Dust and oil mist must be kept out of the hollow waist of a robot, where the cable harness comes up. Design the cover that closes this gap.

Below is a round iron collar, 96 mm outside and 17 mm high. Take its axis and top edge as the datum. The harness leaves the collar upright and leans over to a clamp whose underside is 199 mm above the top edge. There the bundle, 47 cores, cables and hoses in a braid, is about 26 mm thick, and its centre lies 49 mm forward and 20 mm to one side of the axis. Collar and clamp turn together, so the cover itself is not twisted. The clamp stands on an upright plate, whose face is 19 mm behind the bundle's centre and whose lower edge is 194 mm above the top edge. A motor on its cast seat turns with them too: it stands 42 mm behind the axis, from 22 mm above the top edge upward.

The harness arrives finished, with plugs on both ends, and is changed on site without taking any off. Yearly need: 1,500.

The cover has to go round a harness that is already laid, so it is a leaning rubber funnel, open down one side. NBR stands the oil, and a wall of 2.5 mm, measured level, and 2.3 mm where it leans most is soft enough to be opened by hand.

The cuff is 95.4 mm inside, 0.6 mm under the collar, and covers the collar's top 14 mm, where a hose clip fits. From there the wall runs straight to a neck of 28 mm bore, centred on the bundle at the clamp. The neck is 10 mm high and is tied round the harness. This seals only the outside of the bundle: round strands leave a fifth of it or more open, some 100 mm², and there dust and mist would still get in. So before the boot goes on and covers the place, a soft, oil-proof sealing mastic that never sets is worked through the braid and between the strands, over the neck's 10 mm, until it comes out all round. That takes 1 cm³ or more. What stands out is wiped off, so that the slit's edges stay clean for the cement. The whole boot is 210 mm tall and ends 3 mm below the clamp. It clears the clamp's plate by 2.5 mm and the motor's seat by 0.8 mm; if it touches that cast edge, no harm is done, as both turn together.

The slit is 1 mm wide and follows the side to which the neck leans. It is cemented once the boot is on. The boot is compression moulded round a mandrel, whose fin forms the slit, between two halves that part on the same plane; then it is peeled off.

CAD program (CadQuery, mm):

```python
"""Waist boot. Its origin is on the collar's axis at the cuff's lower edge, 14 mm below the collar's top edge; +z is up and -x is forward."""

import math
import cadquery as cq

DISC_COLLAR = (48, 338)
SADDLE_INSIDE = 38
MAST_X, MAST_CLAMPS = -30, 550
RISE_Y = -20
BUSHES = {"Large": 26, "Small": 24}
BOOT_WALL, BOOT_CUFF, BOOT_STRETCH = 2.5, 14, 0.3
BOOT_TOP, BOOT_NECK_HEIGHT, BOOT_SEAM_WIDTH = MAST_CLAMPS - 16, 10, 1

BOOT_NECK = (MAST_X - SADDLE_INSIDE / 2, RISE_Y)
BOOT_SEAM = cq.Plane(origin=(0, 0, 0), xDir=(BOOT_NECK[0], BOOT_NECK[1], 0), normal=(BOOT_NECK[1], -BOOT_NECK[0], 0))

reach = math.hypot(*BOOT_NECK)
top = BOOT_TOP - (DISC_COLLAR[1] - BOOT_CUFF)


def boot_form(wall):
    """The room inside the waist's boot, or with a wall its outside: a cuff on the turret's collar, and a neck that is tied round the harness under its clamp."""
    cuff, bundle = DISC_COLLAR[0] - BOOT_STRETCH + wall, BUSHES["Large"] / 2 + 1 + wall
    return (
        cq.Workplane("XY")
        .circle(cuff)
        .workplane(offset=BOOT_CUFF + 2)
        .circle(cuff)
        .workplane(offset=top - BOOT_NECK_HEIGHT - (BOOT_CUFF + 2))
        .center(*BOOT_NECK)
        .circle(bundle)
        .workplane(offset=BOOT_NECK_HEIGHT)
        .circle(bundle)
        .loft(ruled=True)
    )


# Before the boot goes on, the harness is filled with soft sealing mastic over the neck's height, as the tie seals only round its outside
seam = (
    cq.Workplane(BOOT_SEAM)
    .polyline([(0, 0), (2 * reach, 0), (2 * reach, top), (reach, top)])
    .close()
    .extrude(BOOT_SEAM_WIDTH / 2, both=True)
)
boot = boot_form(BOOT_WALL).cut(boot_form(0)).cut(seam)

result = boot
```
